Cables pass from a robot's column into its link arm through the shoulder joint. This part lines the opening, bridges the gap and gives a lip seal its running surface. Depths are from the floor of the column's recess, toward the link.

- Recess: 146 mm in diameter, with a 130 mm H7 bore through its floor to 7.5 mm depth.
- Three M3 threads in the floor on a 138 mm circle, 120° apart, one at the top.
- Link hub: starts at 9.5 mm depth and carries a 130 × 150 × 7 seal whose lip runs at about 11 mm.
- Nothing may go deeper than 18 mm. Keep at least 110 mm open for cables.
- The hub turns 250° at up to 210°/s. The part goes in after the link is fitted.
- Splash and dust; 600 a year.

It has to go in from the cable side after the joint is closed, so it is a flanged sleeve. A 3 mm flange of 145 mm diameter sits in the recess, with three 3.4 mm holes for the screws. Dry, it would let splash creep along the sleeve's 0.08 mm of play and under the flange, past the seal, so an unbroken bead of liquid gasket under the flange closes that way at assembly. The threads go through the recess's floor, so the screws have a locking patch that seals them too.

The sleeve is 129.92 mm outside, a sliding fit in the bore. It reaches 17.7 mm deep, 0.3 mm short of the limit. The last 4.7 mm tapers to 124.5 mm to spread the seal's lip on the way in, which leaves full diameter to 13 mm, about 2 mm past the lip. A 15 mm sleeve has room only for a short taper: with 1.2 mm of it, ending at 128.6 mm, the lip can fold under, because a seal for a 130 mm shaft wants a lead-in down to 124.5 mm.

The bore is 120 mm, so the wall is about 5 mm. Both inner edges are rounded to 2 mm because cables rub over them. At the tapered end that takes 2 of the 2.25 mm between bore and taper; a 122 mm bore would leave only 1.25 mm.

The lip is greased and runs at only 0.24 m/s, so I turn the ring from 6061 tube and leave it bare. Wear under the lip is to be tested.

CAD program (CadQuery, mm):

```python
"""Guard ring for the shoulder joint, A2. z = 0 is the recess's floor; the link lies toward -z, and +y is the top."""

import cadquery as cq

SLIP = 0.08
CLEAR = {3: 3.4, 4: 4.5, 5: 5.5, 6: 6.6, 8: 9, 10: 11, 12: 13.5, 16: 17.5}

A2_SEAL = (130, 150, 7)
A2_GUARD_D = A2_SEAL[0]
GUARD_FLANGE = 15
GUARD_T = 3


def guard(d, length):
    """A ring that is screwed into a cheek's cable opening and bridges the gap to the next link, whose lip seal runs on it."""
    r, land, rim = d / 2, (d - SLIP) / 2, (d + GUARD_FLANGE) / 2
    # the tip tapers to 5.5 mm under the seal's shaft size, so that the lip doesn't fold on the way in
    profile = [(r - 5, GUARD_T), (rim, GUARD_T), (rim, 0), (land, 0), (land, 4.7 - length), (r - 2.75, -length), (r - 5, -length)]
    return (
        cq.Workplane("XZ")
        .polyline(profile)
        .close()
        .revolve(360, (0, 0, 0), (0, 1, 0))
        .edges("%CIRCLE")
        .edges(cq.selectors.RadiusNthSelector(0))  # both ends of the bore
        .fillet(2)
    )


A2_GUARD = guard(A2_GUARD_D, 17.7)  # liquid gasket closes the joint under its flange; it is not drawn

# screws
result = (
    A2_GUARD.faces(">Z")
    .workplane(origin=(0, 0, GUARD_T))
    .polarArray((A2_GUARD_D + 8) / 2, 90, 360, 3)
    .hole(CLEAR[3])
)
```
